Close the lower end of a gripper's cylinder, 3,000 a year. Datum: the upper face of a DIN 472 retaining ring, 17 x 1 mm, which carries the cap; its lugs reach in to about 10 mm diameter. The housing's seat is 17.03 mm wide; from 2.6 mm above the datum it narrows to 16.5 mm in a cone at 30° to the axis, which keeps the cap from going in too far. An air passage enters it from 2.4 mm above the datum, so the seal, a 15 x 1 mm O-ring, must lie below that. On top the cap carries a rubber stop ring, 13 x 7.5 x 1 mm, which the piston strikes with 106 N and which must not come loose. The customer's locating spigot comes up to 1 mm below the datum. Proof pressure is 10.5 bar, or 239 N on the cap; a hard push on a fingertip brings 410 N. A fitter should be able to draw it out with something from any toolbox.

For service the cap has a blind M3 thread underneath: any M3 screw pulls it out, and the air has no way through. A 7 mm hub, 1 mm high, gives the thread its depth. It stands inside the retaining ring's lugs and stops where the customer's spigot begins.

The disc is 16.95 mm wide and 3 mm thick. Its seal groove runs from 0.8 to 2.1 mm, below the air passage, and squeezes the O-ring by about 18%. The upper edge has a long 30° cone.

The stop ring snaps over a boss that widens from 7.7 mm at the root to 8.2 mm at the top. The boss is 0.6 mm high, so the piston lands on rubber. I turn the cap from 6061-T6 bar and anodise it 10 µm; it is light, and 410 N is little for a disc this thick.

The model, in build123d:

```python
"""End cap."""

from math import radians, tan
from build123d import *

PITCH = {2.5: 0.45, 3: 0.5, 4: 0.7, 5: 0.8}  # ISO metric coarse
MOUTH = {2.5: 2.8, 3: 3.4, 4: 4.5, 5: 5.4}  # countersink at each thread
DRILL_POINT = 140
LEAD_IN, EDGE = 0.3, 0.2
SEAL_LEAD_ANGLE = 30
SEAL_RUN = 1 / tan(radians(SEAL_LEAD_ANGLE))  # length of a cone that a seal passes, for each millimetre of rise
SEAL_LEAD = LEAD_IN * SEAL_RUN
RING_T = 1
CAP_D, CAP_DISC, CAP_LAND = 16.95, 3, 0.8
CAP_GROOVE_D = 15.4
CAP_GROOVE_W = 1.3
CAP_BOSS_D, CAP_BOSS_ROOT, CAP_BOSS_H = 8.2, 7.7, 0.6  # undercut, so that the bumper stays on
CAP_HUB_D = 7  # stands inside the retaining ring
PULL_M, PULL_THREAD, PULL_DRILL = 3, 2.5, 3.3  # ISO M3 x 0.5, blind: a screw in it draws the cap for service
UNDER_FACE = (Align.CENTER, Align.CENTER, Align.MAX)


def point_length(d):
    """Length of a drill's point."""
    return d / 2 / tan(radians(DRILL_POINT / 2))


def drilled_hole(d, depth):
    """A blind hole that ends in the drill's point, at each current location."""
    Cylinder(d / 2, depth, align=UNDER_FACE, mode=Mode.SUBTRACT)
    with Locations((0, 0, -depth)):
        Cone(0, d / 2, point_length(d), align=UNDER_FACE, mode=Mode.SUBTRACT)


def countersink(d, mouth):
    """A 90 degree chamfer on a hole, at each current location."""
    Cone(d / 2, mouth / 2, (mouth - d) / 2, align=UNDER_FACE, mode=Mode.SUBTRACT)


def tapped_hole(m, thread, drill):
    """A blind, countersunk thread at each current location."""
    Cylinder(m / 2, thread, align=UNDER_FACE, mode=Mode.SUBTRACT)
    drilled_hole(m - PITCH[m], drill)
    countersink(m, MOUTH[m])


def facing(normal, points):
    """Locations at the points, each with its z along the face's normal."""
    return Locations(*[Plane(origin=point, z_dir=normal) for point in points])


r, top = CAP_D / 2, CAP_DISC + CAP_BOSS_H
with BuildPart() as cap:
    # Hub below, rim with its seal groove, and the bumper's boss above
    with BuildSketch(Plane.XZ):
        Polygon((0, -RING_T), (CAP_HUB_D / 2 - EDGE, -RING_T), (CAP_HUB_D / 2, EDGE - RING_T), (CAP_HUB_D / 2, 0),
                (r - EDGE, 0), (r, EDGE), (r, CAP_DISC - SEAL_LEAD), (r - LEAD_IN, CAP_DISC),
                (CAP_BOSS_ROOT / 2, CAP_DISC), (CAP_BOSS_D / 2, top), (0, top), align=None)
        with Locations((CAP_GROOVE_D / 2, CAP_LAND)):
            Rectangle(CAP_D, CAP_GROOVE_W, align=Align.MIN, mode=Mode.SUBTRACT)
    revolve(axis=Axis.Z)
    with facing((0, 0, -1), [(0, 0, -RING_T)]):
        tapped_hole(PULL_M, PULL_THREAD, PULL_DRILL)

result = cap.part
```
